In a spring-applied brake, a flat moving piece is pressed on a friction disc by springs and pulled off it by a ring magnet. The magnet's pole face is the datum; the axis is the centre.

- Magnet: poles from 14 to 23 mm and from 37 to 50 mm diameter.
- Friction disc: starts 3.0 mm from the pole face and rubs between 28 and 37.6 mm diameter. Release travel is 0.15 mm.
- Six springs, 4 mm outside, 16.3 N each, on radius 21.5 mm from 30°, every 60°.
- Three fixed round posts, 4.5 mm, on radius 21.5 mm at 0°, 120°, 240°. They guide the piece and take its torque, 0.56 Nm both ways.
- A shaft up to 13 mm across turns in the middle; the housing bore is 52.4 mm.
- It is fitted by hand, in any position if possible.
- Quantity: 40,000 a year.

The piece is a flat magnetic path with holes in it, so it is stamped from soft DC01 strip and ground on both faces. The disc's distance less the travel sets its thickness: 3.0 − 0.15 = 2.85 mm. At the inner pole's edge this gives the flux 2π × 11.5 × 2.85 = 206 mm².

At 50 mm outside it reaches the outer pole's rim and covers that pole everywhere but at the notches. The 14.5 mm bore clears the shaft by at least 0.75 mm.

Open notches, 4.65 mm wide, slide on the posts with 0.15 mm of play. The torque puts 0.56 / 0.0215 = 26 N on them in all. Three notches would do, but six let the piece go on in any of six positions, with the springs always landing on full metal between them.

The notches end at radius 19.2 mm, just outside the lining's 18.8 mm, so their edges never cross the rubbing face. Their corners at the rim are rounded 1 mm.

The model, in FreeCAD:

```python
"""Armature. Origin: the middle of its face toward the magnet, 0.15 from the pole face while the springs hold it on the disc; +z points to the disc."""

import math

import FreeCAD as App
import Part
from FreeCAD import Vector

BRAKE_D = 50
BRAKE_SCREW_R = 21.5
ARMATURE_T, ARMATURE_BORE = 2.85, 14.5
SPACER_D = 4.5
SPACER_PLAY = 0.15
UP = Vector(0, 0, 1)


def armature_outline():
    """Three of its notches slide on the spacers, which take its torque; it fits in any of six turns."""
    rim_r = BRAKE_D / 2
    notch_r = (SPACER_D + SPACER_PLAY) / 2
    fillet_r = 1

    # centre of the fillet between a notch's side and the rim
    cy = notch_r + fillet_r
    cx = math.sqrt((rim_r - fillet_r) ** 2 - cy ** 2)
    a = math.atan2(cy, cx)
    mid = (a - math.pi / 2) / 2

    def fillet_points(side):
        return [
            Vector(cx, side * notch_r, 0),
            Vector(cx + fillet_r * math.cos(mid), side * (cy + fillet_r * math.sin(mid)), 0),
            Vector(rim_r * math.cos(a), side * rim_r * math.sin(a), 0),
        ]

    low, high = fillet_points(-1), fillet_points(1)
    notch_low = Vector(BRAKE_SCREW_R, -notch_r, 0)
    notch_high = Vector(BRAKE_SCREW_R, notch_r, 0)
    step = math.pi / 3
    rim_mid = Vector(rim_r * math.cos(step / 2), rim_r * math.sin(step / 2), 0)
    rim_end = Vector(rim_r * math.cos(step - a), rim_r * math.sin(step - a), 0)

    # one notch and the rim up to the next one
    sector = [
        Part.Arc(low[2], low[1], low[0]).toShape(),
        Part.LineSegment(low[0], notch_low).toShape(),
        Part.Arc(notch_low, Vector(BRAKE_SCREW_R - notch_r, 0, 0), notch_high).toShape(),
        Part.LineSegment(notch_high, high[0]).toShape(),
        Part.Arc(high[0], high[1], high[2]).toShape(),
        Part.Arc(high[2], rim_mid, rim_end).toShape(),
    ]
    edges = [e.rotated(Vector(0, 0, 0), UP, 60 * i) for i in range(6) for e in sector]
    outline = Part.Face(Part.Wire(edges))
    bore = Part.Face(Part.Wire(Part.makeCircle(ARMATURE_BORE / 2)))
    return outline.cut(bore).Faces[0]


armature = armature_outline().extrude(UP * ARMATURE_T)

result = armature
Part.show(result)
```
